Pressing a toy robot's back starts its sound. This part carries the push from a child's finger to a switch inside.

Measured along the hole's axis from the inner face of the back wall, outward positive:
- wall 1.3 mm thick, hole 7.3 mm across;
- top of the switch's plunger at −6.7 mm, 3.5 mm across, with a stroke of 0.25 mm at 1.6 N;
- the speaker's seat stands 5.9 mm from the axis, inside the wall.

The part goes in from inside before the board, and must not come out through the hole. Moulding and assembly errors must never hold the switch down. It must still stand proud of the wall when pressed home. Need: 100,000 a year.

The switch lies 6.7 mm behind the wall, so the button is a cap with a long stem, moulded in ABS in one piece. A flange 9.4 mm across can't pass the 7.3 mm hole, and its 4.7 mm radius clears the speaker's seat.

The stem reaches 6.2 mm below the flange's face. When it rests on the switch, the flange is 0.5 mm short of the wall. That free travel absorbs the errors of wall, board and switch, so the button can't be trapped against the plunger.

The cap is 7 mm across and rises 2.8 mm from the flange, so it stands 1 mm proud at rest and 0.75 mm when pressed. Its edge is rounded by 0.8 mm for the finger. The cap is cored to 4.8 mm round the stem, which leaves walls of about 1.1 mm and a top of 1.5 mm.

The part in FreeCAD (millimetres):

```python
"""Button. A cap with a flange under the wall, whose stem rests on the switch. The flange's face is at z = 0."""

import math
import FreeCAD as App
import Part
from FreeCAD import Vector

WALL = 1.3
RIB = 1.1
DRAFT = 1
BORE_DRAFT = 0.7
BACK_FACE = -22.5
BOARD_H = -9.5
BUTTON_D = 7
BUTTON_FLANGE_D = 9.4
BUTTON_PLAY = 0.5
SWITCH_H = 5


def tan(angle):
    return math.tan(math.radians(angle))


def post(d, h0, h1, draft=BORE_DRAFT):
    """A round boss or hole, d across at h0."""
    h = abs(h1 - h0)
    return Part.makeCone(d / 2, d / 2 - h * tan(draft), h, Vector(0, 0, h0), Vector(0, 0, h1 - h0))


stem = BACK_FACE + WALL + BUTTON_PLAY - (BOARD_H - SWITCH_H)
button = post(BUTTON_FLANGE_D, -1.2, 0, 3).fuse(post(BUTTON_D, 0, WALL + 1.5)).removeSplitter()
button = button.makeFillet(0.8, [e for e in button.Edges if e.CenterOfMass.z > WALL + 1.5 - 0.01])
button = button.cut(post(BUTTON_D - 2 * RIB, -1.2, WALL, 2 * DRAFT))
button = button.fuse(post(2.4, WALL, stem)).removeSplitter()

result = button
Part.show(result)
```
